A dispenser wheel is built from two thin plates with cross rods between them, and balls of 84 mm rest on the rods. The rods also hold the plates parallel.
- Plates: inner faces 69 apart, each 2 thick, with 3.4 holes for M3 screws from outside.
- Some rods also carry a cam and sleeves with 6.1 bores, which slide on from one end.
- Worst load: 88 N in the middle of one rod, when a full column of balls leans on it.
- Both end screws must be tightened. The balls' rods stand 38 apart between centres, and a tool reaches them from the wheel's rim.
- Outdoors, dusty and damp. The wheel should be light.

The year's need is 3,600.

The sleeves' bore sets the diameter, so I start from 6 mm bar and check it. With 88 N in the middle of 69 mm, the rod bends with 88 × 69 / 4 = 1.5 N·m. On 21.2 mm³ that is 72 MPa, which 6061 carries easily at a third of steel's mass.

The rod is cut to 69 from bright bar, and each end is tapped M3, 8 deep. The end faces set the plates' distance, so there are no shoulders, and the cam and sleeves slide on from either end.

A plain round rod would turn with its first screw. A 2 mm cross hole, 16 from one end, takes a pin to hold it. Sleeves cover this hole once they are on, but the second screw can do without the pin: turning it in drives the rod tighter onto the first, whose head is held with another key. Undoing it works the other way and can loosen the first screw instead, so on the sleeves' rods that relies on thread lock in the first. The hole lies past the end of the tapping drill, so it doesn't break into the thread. Black anodising protects the rod outdoors.

The part in CadQuery (millimetres):

```python
"""Wheel rod."""

import cadquery as cq

PITCH = {3: 0.5, 4: 0.7, 5: 0.8, 6: 1.0}  # ISO coarse threads
SPACER_THREAD = (3, 8)
TOMMY_D, TOMMY_PAST = 2, 8  # a cross hole past one thread, by which a post is held while its screws are turned
SPACER_D = 6
ROD_L = 69


def tapped(post, end, size, depth):
    """A blind thread, drilled three pitches deeper."""
    pitch = PITCH[size]
    return post.faces(end).workplane().cboreHole(size - pitch, size, depth, depth + 3 * pitch)


def tapped_post(diameter, length, thread, depth):
    post = cq.Workplane("XY").circle(diameter / 2).extrude(length)
    for end in (">Z", "<Z"):
        post = tapped(post, end, thread, depth)
    tommy = (
        cq.Workplane("XZ")
        .center(0, depth + TOMMY_PAST)
        .circle(TOMMY_D / 2)
        .extrude(diameter, both=True)
    )
    return post.cut(tommy)


result = tapped_post(SPACER_D, ROD_L, *SPACER_THREAD)
```
